We need a grip at the front of a 27 kg weight bench. With it the user lifts that end, wheels the bench away and stands it upright.

It joins the flat front face of a steel post, 50 mm wide, on an axis 121 mm below the pad's underside and 256 mm above the floor. On that axis the post's wall has a 10 mm hole, which vents the grip while it is welded shut. Nothing may stand more than 99 mm in front of that face, or it would touch first when the upright bench meets a shelf or wall. Leave at least 60 mm between the face and the grip for a gloved hand, and room for the whole hand's width.

The normal lift is about 110 N. At worst the full weight, 266 N, hangs from the far end of the grip. A separate flat disc closes any open end. Bare hands and sweat touch it daily. 4,000 a year.

A single bend does it: steel tube, 28 mm outside with a 3 mm wall, runs 84 mm out from the post and then turns down towards the floor. The gap behind the grip is 84 - 14 = 70 mm, and the front of the tube stands at 98 mm, inside the 99 allowed.

The bend's radius is 42 mm, one and a half diameters, which a draw bender makes in this tube. The downward leg reaches 147 mm from the first axis, so 105 mm of it is straight, enough for a hand.

With 266 N at the far end the moment is 266 x 147 = 39,000 N mm. The tube's modulus is 1,334 mm3, so the stress is 29 MPa.

Both ends have a 1 mm outside chamfer. At the free end it makes room for the weld of the closing disc. The handle is powder coated with the post after welding.

The model, in OpenSCAD:

```openscad
// Handle: z = 0 is the post's front face, +z points away from the post, and -x points down to the floor.

$fn = 192;

WALL = 3;
HANDLE_D = 28;
HANDLE_RISE = 84;
HANDLE_L = 147;
HANDLE_R = 42; // one and a half diameters
HANDLE_CHAMFER = 1; // takes the weld of the disc that lies on the tube's end

// Straight tube along +z, with its outer edge chamfered at z = 0
module tube(length) {
    r = HANDLE_D / 2;
    rotate_extrude()
        polygon([
            [r - WALL, 0],
            [r - HANDLE_CHAMFER, 0],
            [r, HANDLE_CHAMFER],
            [r, length],
            [r - WALL, length]
        ]);
}

module leg() {
    tube(HANDLE_RISE - HANDLE_R);
}

module bend() {
    translate([-HANDLE_R, 0, HANDLE_RISE - HANDLE_R])
        rotate([90, 0, 0])
            rotate_extrude(angle = 90)
                translate([HANDLE_R, 0])
                    difference() {
                        circle(d = HANDLE_D);
                        circle(r = HANDLE_D / 2 - WALL);
                    }
}

module grip() {
    translate([-HANDLE_L, 0, HANDLE_RISE])
        rotate([0, 90, 0])
            tube(HANDLE_L - HANDLE_R);
}

module handle() {
    union() {
        leg();
        bend();
        grip();
    }
}

handle();
```
